This link swings a robot's elbow about its shoulder; from the shoulder axis, with z up the link, x forward and y across, it bolts to the shoulder reducer's case at y = −10 (280 mm pilot, threads on a 306 mm circle) and, at z = 1,150, to the elbow reducer's carrier at y = −35 (240 mm pilot, three groups of M16 threads on 184 mm). A gas strut in the plane y = −170 pushes with 22 kN on a 50 mm pin at z = 715, and turret buffers at y = 86, placed here with the link upright, facing forward at x = 14, z = 188 and back at x = −70, z = 180 must stop the link at 63° back and 79° forward. The link in turn must stop the elbow, whose angles count from a forearm square to the link: at 92° up its head meets a dog on the elbow reducer's case, 142 to 166 mm from the elbow's axis, and just past 86° down an M8 buffer on its front edge, at x = 146, y = −72, z = 915, meets a lug of the elbow's housing. Three M8 screws into faces at y = −152 hold a cable support. Peak torque is 12.3 kN m at the shoulder and 11.9 at the elbow, in dusty, splashed halls, for 400 links a year.

Two reducer seats, a pin boss and stop lugs on one hollow link suit a casting, and 400 a year repays the pattern. I choose ductile iron, sand cast on two cores, with 14 mm walls.

At z = 890, where the link is shallow, the elbow's torque makes a couple of 11.9 / 0.258 = 46 kN in the side walls. On 14 x 91 mm this is about 36 MPa, even if the other walls carry nothing.

A trough of 100 mm radius along the near face makes room for the strut. The pin is pressed 60 mm deep into its boss.

At the foot, 27 M12 screws take 12.3 / 0.153 / 27 = 3.0 kN each. At the head, three curved pockets hold five M16 each. The two stop lugs for the shoulder are cast on. The 1.2° draft from the parting at y = −72 sets each face back 158 x tan 1.2° = 3.3 mm at its buffer, and faces drawn at x = 14 and x = −70 would stop the link about 1° late, at 64° back and 80° forward. So I draw both 3.3 mm nearer to their buffers, at x = 10.7 and x = −66.7 in the lugs' outlines; the polyurethane buffers take up the 1 mm of lean that is left across them. Two 70 mm core holes are bored for plugs.

The part in build123d (millimetres):

```python
"""Lower arm."""

import math
from bisect import bisect
from functools import cache
from itertools import accumulate
from typing import NamedTuple
from build123d import *

class Bolts(NamedTuple):
    """Cap screws M d x length. The heads bear on seat, sunk so deep; the thread begins grip below it."""
    d: float
    length: float
    seat: Plane
    spots: list
    grip: float
    sunk: float = 0


class Holes(NamedTuple):
    """Plain holes from face down; blind ones end in the drill's point."""
    d: float
    depth: float
    face: Plane
    spots: list
    reamed: bool = False
    blind: bool = False


class Seat(NamedTuple):
    """A machined round, from its floor up. A fit is finished to H7 and has a lead-in at its mouth; an island stays standing; a back seat is cut from behind."""
    floor: Plane
    d: float
    height: float
    fit: bool = False
    island: float = 0
    back: bool = False


class Flat(NamedTuple):
    """A milled rectangle, from its floor up."""
    floor: Plane
    length: float
    width: float
    height: float


def on_x(x, y=0, z=0, way=1):
    return Plane((x, y, z), x_dir=(0, 1, 0), z_dir=(way, 0, 0))


def on_y(y, x=0, z=0, way=1):
    return Plane((x, y, z), x_dir=(1, 0, 0), z_dir=(0, way, 0))


def on_z(z, x=0, y=0, way=1):
    return Plane((x, y, z), x_dir=(1, 0, 0), z_dir=(0, 0, way))


def spun(plane, angle):
    return Plane(plane.location * Rot(0, 0, angle))


def polar(r, angle, about=(0, 0)):
    return about[0] + r * math.cos(math.radians(angle)), about[1] + r * math.sin(math.radians(angle))


def groups(d, middles, offsets):
    return [polar(d / 2, middle + offset) for middle in middles for offset in offsets]


def grid(xs, ys):
    return [(x, y) for x in xs for y in ys]


ARM = 1150
PITCH = {3: 0.5, 4: 0.7, 5: 0.8, 6: 1, 8: 1.25, 10: 1.5, 12: 1.75, 16: 2}
TAP_DRILL = {3: 2.5, 4: 3.3, 5: 4.2, 6: 5, 8: 6.8, 10: 8.5, 12: 10.2, 16: 14}
CLEARANCE = {3: 3.4, 4: 4.5, 5: 5.5, 6: 6.6, 8: 9, 10: 11, 12: 13.5, 16: 17.5}  # ISO 273 medium
COUNTERBORE = {4: 8, 5: 10, 6: 11, 8: 15, 10: 20, 12: 20, 16: 26}
DRAFT, STOCK, LEAD, CUTTER_R = 1.2, 3, 0.8, 10.5
CENTRE = [(0, 0)]
SHOULDER_INLET = on_y(-108, -70, -50, -1)
FOOT_ANGLES = [11.25 * k for k in (*range(2, 15), *range(18, 24), *range(25, 31))] + [5, 175]
SHOULDER_CASE_BOLTS = Bolts(12, 80, on_y(-70, way=-1), [polar(153, angle) for angle in FOOT_ANGLES], 60, 36)
ARM_PARTING, ARM_WALL, HEAD_R = -72, 14, 160
TROUGH_Y, TROUGH_R = -200, 100  # the hollow that the balancer lies in
ARM_ROWS = [(30, 168, -90, 50, 6), (110, 160, -93, 52, 6), (190, 148, -103, 54, 5.5), (320, 139, -115, 56, 5), (480, 134, -124, 56, 5), (620, 133, -132, 48, 5),
            (710, 133, -144, 12, 5), (800, 134, -151, -24, 5), (890, 136, -152, -33, 5), (980, 141, -152, -35, 5), (1070, 154, -152, -36, 5), (ARM + HEAD_R, HEAD_R, -152, -36, 5)]
ARM_FOOT = [(0, -113), (70, -112, 300), (126, -106, 14), (136, -96, 6), (180, -92, 14), (183, ARM_PARTING), (180, 56), (0, 56)]
FOOT_ROOM = [(0, -95), (100, -90, 60), (134, -80, 12), (137, -7), (161, -7), (163, 55), (162.9, 59), (148, 60), (147, 90), (0, 90)]
ARM_DOME = [(0, -168), (70, -167, 300), (122, -163, 16), (139, -138), (141, ARM_PARTING), (139, -27, 4), (0, -27)]
# The shoulder's stop lugs: their faces are drawn 3.3 mm toward the buffers, since the draft sets them back by as much at y = 86
CLAWS, CLAW_Y = {-63: [(10.7, 168, 6), (10.7, 206, 6), (42, 202, 12), (104, 151, 5)], 79: [(-66.7, 155, 6), (-66.7, 200, 6), (-100, 184, 12), (-158, 94, 5)]}, 104
ARM_LUGS = [(-150, 1010), (-146, 590)]  # cast tie-down lugs on the rear edge: x 10 mm inside the tip, z
ARM_HOLES = Bolts(6, 5, on_y(-102, way=-1), grid((30,), (335, 455)), 0)  # spare fixing points in the trough
ELBOW_OUTLET, OUTLET_BOSS_D = on_y(-166, 0, ARM, -1), 30
OUTLET_WAY = Holes(10, 100, on_y(-35, 0, ARM), CENTRE, blind=True)  # from the elbow reducer's face, through a boss across the hollow head
POCKET_ANGLES, POCKET_R, POCKET_W, POCKET_ARC, POCKET_Y = (30, 150, 270), 92, 42, 64, -134
EYE_Z, EYE_FACE = 715, -130
EYE_BOSS = [(0, -105), (19, -105, 4), (21, EYE_FACE - STOCK), (62, EYE_FACE - STOCK, 4), (72, -92), (0, -92)]
CORE_HOLES, CORE_HOLE_D = [on_y(56, 0, 330), on_y(-33, 0, 890)], 70
FOLD_STOP = on_x(146, ARM_PARTING, 915)  # its buffer meets the elbow housing's lug just past the range
HEAD_LUG, HEAD_LUG_Y = [(126, -4, 3), (159, -4, 3), (159, 66, 145), (112, 113, 3), (89, 90, 3), (126, 53, 110)], (-23, -4)
UPPER_SHANK = (50, 60)
EYE_BACK = EYE_FACE + UPPER_SHANK[1] + 14
ELBOW_CARRIER_BOLTS = Bolts(16, 120, on_y(POCKET_Y, 0, ARM, -1), groups(2 * POCKET_R, POCKET_ANGLES, [POCKET_ARC * k / 4 for k in range(-2, 3)]), 99)
ZERO_HOLE, ZERO_FACE_D = (6, 8), 12
ARM_ZEROS = [on_x(174, 40, -38), on_x(HEAD_R - 1, ARM_PARTING, ARM)]
BRACKET_T = 4
POSTS = [(-26, 836), (22, 836), (-58, 650)]
POST_FACE = -152
SUPPORT_Y = -256
SUPPORT_BOLTS = Bolts(8, 120, on_y(SUPPORT_Y - BRACKET_T, way=-1), POSTS, POST_FACE - SUPPORT_Y + BRACKET_T)


def outline(corners, plane=Plane.XY):
    """A sketch through corners (u, v) or (u, v, radius)."""
    sense = sum(a[0] * b[1] - a[1] * b[0] for a, b in zip(corners, corners[1:] + corners[:1]))
    with BuildSketch(plane) as sketch:
        Polygon(*[corner[:2] for corner in corners[::1 if sense > 0 else -1]], align=None)
        for radius in sorted({corner[2] for corner in corners if corner[2:]}):
            fillet([v for v in sketch.vertices() if any(c[2:] == (radius,) and math.dist(c[:2], (v.X, v.Y)) < 1e-4 for c in corners)], radius)
    return sketch.sketch


def oblong(u0, u1, v0, v1, *radius):
    return [(u0, v0, *radius), (u1, v0, *radius), (u1, v1, *radius), (u0, v1, *radius)]


def turned(profile, plane=Plane.XY, mode=Mode.ADD):
    """Revolves (r, z) corners about the plane's normal."""
    revolve(outline(profile, Plane(plane.origin, plane.x_dir, -plane.y_dir)), Axis(plane.origin, plane.z_dir), mode=mode)


def prism(corners, plane, z0, z1, mode=Mode.ADD):
    extrude(outline(corners, plane.offset(z0)), z1 - z0, dir=plane.z_dir, mode=mode)


def disc(d, plane, z0, z1, mode=Mode.ADD, spots=CENTRE):
    with Locations(*[plane.location * Pos(u, v, (z0 + z1) / 2) for u, v in spots]):
        Cylinder(d / 2, abs(z1 - z0), mode=mode)


def drafted(corners, parting, below, above, edge=0, draft=DRAFT):
    """An outline drawn both ways from the parting, with draft and rounded end edges."""
    with BuildPart() as block:
        for way, height in ((-1, below), (1, above)):
            if height:
                side = Plane(parting.origin, parting.x_dir, parting.z_dir * way)
                extrude(outline([(u, way * v, *r) for u, v, *r in corners], side), height, taper=draft)
                if 0 < edge < height - 1:
                    fillet(block.faces().sort_by(Axis(parting.origin, parting.z_dir * way))[-1].edges(), edge)
    return block.part


def section(x, half, low, high, n, mid, slope):
    """A casting's outline across x: two full curves (n = 2 is an ellipse) that lean in from the parting at mid."""
    edges = []
    for rise in (high - mid, low - mid):
        lean = min(slope * abs(rise), 0.6 * half)
        turns = [k * math.pi / 400 for k in range(401)]
        ups = [abs(math.sin(t)) ** (2 / n) if 0 < k < 400 else 0 for k, t in enumerate(turns)]
        fine = [Vector(x, (half - lean * up) * math.copysign(abs(math.cos(t)) ** (2 / n), math.cos(t)), mid + rise * up) for t, up in zip(turns, ups)]
        run = [0, *accumulate((b - a).length for a, b in zip(fine, fine[1:]))]
        spots = [(bisect(run, s := run[-1] * k / 12) - 1, s) for k in range(1, 12)]
        points = [fine[0], *(fine[i] + (fine[i + 1] - fine[i]) * ((s - run[i]) / (run[i + 1] - run[i])) for i, s in spots), fine[-1]]
        ways = [Vector(0, -lean, way * rise).normalized() * (run[-1] / 12) for way in (1, -1)]
        edges.append(Edge.make_spline(points, ways, parameters=list(range(13)), scale=False))
    return Wire(edges)


def evened(rows, count):
    """Rows at even steps, on curves that pass through the given ones without overshoot."""
    steps = [math.hypot(b[0] - a[0], max(abs(v - u) for u, v in zip(a[1:4], b[1:4]))) for a, b in zip(rows, rows[1:])]
    rates = [[(v - u) / h for u, v in zip(a, b)] for a, b, h in zip(rows, rows[1:], steps)]
    slopes = [rates[0], *([2 * p * q / (p + q) if p * q > 0 else 0 for p, q in zip(a, b)] for a, b in zip(rates, rates[1:])), rates[-1]]
    out = []
    for i in range(count):
        s, k = i * sum(steps) / (count - 1), 0
        while k < len(steps) - 1 and s > steps[k]:
            s, k = s - steps[k], k + 1
        t, h = s / steps[k], steps[k]
        out.append([(1 + 2 * t) * (1 - t) ** 2 * a + t * (1 - t) ** 2 * h * p + t * t * (3 - 2 * t) * b + t * t * (t - 1) * h * q
                    for a, b, p, q in zip(rows[k], rows[k + 1], slopes[k], slopes[k + 1])])
    return out


def barrel_end(row, mid):
    """Rows that close a link in a half round of its own width."""
    x, half, low, high, n = row
    fulls = [(f, 1 - 1.3 * (1 - f) ** 4) for f in (1, 0.99, 0.97, 0.93, 0.87, 0.8, 0.7, 0.6, 0.5, 0.4, 0.3, 0.2, 0.12)]
    return [(x - half * (1 - math.sqrt(1 - f * f)), half * f, mid + (low - mid) * g, mid + (high - mid) * g, n) for f, g in fulls]


def flowing(rows, mid, plane, count):
    """A smooth solid along the plane's x through rows (x, half width, low, high, fullness)."""
    rows = evened(rows, count)
    pairs = [(rows[max(k - 1, 0)], rows[min(k + 1, count - 1)]) for k in range(count)]
    steep = [min(math.hypot(1, (b[1] - a[1]) / (b[0] - a[0])), 4) for a, b in pairs]
    return Solid.make_loft([plane * section(*row, mid, math.tan(math.radians(1.5)) * s) for row, s in zip(rows, steep)])


def point_of(d):
    """Length of a 140 degree drill point."""
    return d / 2 * math.tan(math.radians(20))


def thread_depth(bolts):
    return bolts.length + 2 * PITCH[bolts.d]


def drill_depth(bolts):
    return thread_depth(bolts) + 2 * PITCH[bolts.d]


def clearance_outline(bolts):
    """A clearance hole with its counterbore."""
    r, top = CLEARANCE[bolts.d] / 2, COUNTERBORE[bolts.d] / 2
    return [(0, -bolts.grip), (r, -bolts.grip), *([(r, 0), (top, 0), (top, bolts.sunk), (0, bolts.sunk)] if bolts.sunk else [(r, 0), (0, 0)])]


def thread_outline(bolts):
    """A tapped hole: the thread at its major diameter, then the tap drill and its point."""
    r, core, end, floor = bolts.d / 2, TAP_DRILL[bolts.d] / 2, -thread_depth(bolts), -drill_depth(bolts)
    return [(0, floor - point_of(2 * core)), (core, floor), (core, end), (r, end), (r, -bolts.grip), (0, -bolts.grip)]


def cut_outline(cut):
    r = cut.d / 2
    if isinstance(cut, Holes):
        return [(0, -cut.depth - cut.blind * point_of(cut.d)), (r, -cut.depth), (r, 0), (0, 0)]
    mouth = [(r, cut.height - LEAD), (r + LEAD, cut.height)] if cut.fit else [(r, cut.height)]
    return [(cut.island / 2, 0), (r, 0), *mouth, (cut.island / 2, cut.height)]


def cutters(profile, face, spots=CENTRE):
    with BuildPart() as tool:
        turned(profile)
    return [tool.solid().moved(face.location * Pos(u, v, 0)) for u, v in spots]


def machine(cuts=(), cleared=(), tapped=(), home=Plane.XY):
    """Takes flats, seats, plain holes, clearance holes and threads from the part in hand."""
    tools = []
    for cut in cuts:
        if isinstance(cut, Flat):
            with BuildPart(mode=Mode.PRIVATE) as flat:
                prism(oblong(-cut.length / 2, cut.length / 2, -cut.width / 2, cut.width / 2, CUTTER_R), cut.floor, 0, cut.height)
            tools.append(flat.solid())
        else:
            tools += cutters(cut_outline(cut), cut.floor) if isinstance(cut, Seat) else cutters(cut_outline(cut), cut.face, cut.spots)
    for patterns, hole in ((cleared, clearance_outline), (tapped, thread_outline)):
        tools += [tool for bolts in patterns for tool in cutters(hole(bolts), bolts.seat, bolts.spots)]
    with Locations(home.location.inverse()):
        add(tools, mode=Mode.SUBTRACT)


ARM_AXES = Plane((0, 0, 0), x_dir=(0, 0, 1), z_dir=(0, 1, 0))


def trough(r):
    turned([(0, 0), (r, 0), (r, EYE_Z + r, r - 10), (0, EYE_Z + r)], on_z(0, 0, TROUGH_Y), Mode.SUBTRACT)


@cache
def arm_skin():
    parting = on_y(ARM_PARTING, way=-1)
    with BuildPart() as skin:
        add(flowing(ARM_ROWS[:-1] + barrel_end(ARM_ROWS[-1], ARM_PARTING), ARM_PARTING, ARM_AXES, 48))
        trough(TROUGH_R)
        disc(340, on_y(0), -120, 70, Mode.SUBTRACT)
        turned(ARM_FOOT, on_y(0))
        for angle, claw in CLAWS.items():
            add(drafted(claw, spun(parting, angle), CLAW_Y - ARM_PARTING, 6))
        for x, z in ARM_LUGS:
            add(drafted(oblong(x - 10, x + 20, z - 10, z + 10, 5), parting, 12, 12, 3))
        turned(ARM_DOME, on_y(0, 0, ARM))
        add(drafted(HEAD_LUG, on_y(ARM_PARTING, 0, ARM, -1), HEAD_LUG_Y[1] + STOCK - ARM_PARTING, 0))
        turned(EYE_BOSS, on_y(0, 0, EYE_Z))
        for x, z in POSTS:
            turned([(0, POST_FACE - STOCK), (13, POST_FACE - STOCK), (16, -95), (0, -95)], on_y(0, x, z))
        stop = FOLD_STOP.origin
        add(drafted(oblong(stop.X - 25, stop.X + STOCK, stop.Z - 20, stop.Z + 20, 5), parting, 20, 20))
    return skin.part


@cache
def arm_room():
    rows = [(z, half - ARM_WALL, near + ARM_WALL, far - ARM_WALL, n) for z, half, near, far, n in ARM_ROWS[1:]]
    with BuildPart() as room:
        add(flowing(rows[:-1] + barrel_end((ARM + HEAD_R - ARM_WALL, *rows[-1][1:]), ARM_PARTING), ARM_PARTING, ARM_AXES, 36))
        trough(TROUGH_R + ARM_WALL)
        disc(356, on_y(0), -120, 70, Mode.SUBTRACT)
        disc(34, on_y(POST_FACE, way=-1), -26, 0, Mode.SUBTRACT, POSTS[:2])
        turned(FOOT_ROOM, on_y(0))
        for angle in POCKET_ANGLES:
            extrude(pocket_outline(angle, POCKET_W + 4, -160), 130, dir=(0, 1, 0), mode=Mode.SUBTRACT)
        disc(246, on_y(0, 0, ARM), -160, POCKET_Y + 12, Mode.SUBTRACT)
        disc(OUTLET_BOSS_D, OUTLET_WAY.face, -OUTLET_WAY.depth, 0, Mode.SUBTRACT)
        disc(92, on_y(0, 0, EYE_Z), EYE_FACE, EYE_BACK, Mode.SUBTRACT)
        for hole in CORE_HOLES:
            disc(CORE_HOLE_D - 2 * STOCK, hole, -35, 30)
    return room.part


def pocket_outline(angle, width, y):
    with BuildSketch(on_y(y, 0, ARM, -1)) as sketch:
        with BuildLine(mode=Mode.PRIVATE):
            arc = CenterArc((0, 0), POCKET_R, angle - POCKET_ARC / 2, POCKET_ARC)
        SlotArc(arc, width)
    return sketch.sketch


def nipple_thread(port):
    return Bolts(8, 5.5, port, CENTRE, 0)


def plug_thread(port):
    return Bolts(8, 8, port, CENTRE, 0)


def grease_way(port, depth, face=24):
    """The spot face and the passage of a grease nipple or plug."""
    return [Holes(face, 8, port.offset(8), CENTRE), Holes(TAP_DRILL[8], depth, port, CENTRE, blind=True)]


def buffer_thread(face):
    return Bolts(8, 10, face, CENTRE, 0)


def zero_hole(face):
    """The spot face and the reamed hole for one pin of the zeroing gauge."""
    return [Holes(ZERO_FACE_D, 6, face.offset(6), CENTRE), Holes(*ZERO_HOLE, face, CENTRE, reamed=True, blind=True)]


ARM_WORK = dict(
    cuts=[Flat(on_z(-182, 0, ARM_PARTING, -1), 80, 110, 8), Seat(on_y(-10), 333, 66), Seat(on_y(-28), 280, 18, True),
          Flat(on_y(HEAD_LUG_Y[1], 125, ARM + 55), 130, 180, 4), Flat(on_y(HEAD_LUG_Y[0], 145, ARM - 15), 70, 30, 23), Seat(on_y(-27, 0, ARM), 286, 24),
          Seat(on_y(-30, 0, ARM), 282, 4), Seat(on_y(-35, 0, ARM), 240, 5, True), *[Seat(hole.offset(-12), CORE_HOLE_D, 20) for hole in CORE_HOLES],
          Seat(on_y(EYE_FACE, 0, EYE_Z, -1), 136, 6), Seat(on_y(EYE_FACE + UPPER_SHANK[1] + 2, 0, EYE_Z, -1), UPPER_SHANK[0], UPPER_SHANK[1] + 2, True),
          Holes(30, 5, on_y(POST_FACE - 5, way=-1), POSTS), *grease_way(SHOULDER_INLET, 22), Holes(40, 5, FOLD_STOP.offset(5), CENTRE),
          *[cut for face in ARM_ZEROS for cut in zero_hole(face)], Holes(12, 6, ARM_HOLES.seat.offset(6), ARM_HOLES.spots), *grease_way(ELBOW_OUTLET, 36, 16), OUTLET_WAY],
    cleared=[SHOULDER_CASE_BOLTS, ELBOW_CARRIER_BOLTS], tapped=[SUPPORT_BOLTS, nipple_thread(SHOULDER_INLET), buffer_thread(FOLD_STOP), ARM_HOLES, plug_thread(ELBOW_OUTLET)])


def casting(skin, room, work):
    with BuildPart() as piece:
        add(skin)
        add(room, mode=Mode.SUBTRACT)
        machine(**work)
    return piece.part


with BuildPart() as arm:
    add(casting(arm_skin(), arm_room(), ARM_WORK))
    for angle in POCKET_ANGLES:
        extrude(pocket_outline(angle, POCKET_W, POCKET_Y), 40, dir=(0, -1, 0), mode=Mode.SUBTRACT)

result = arm.part
```
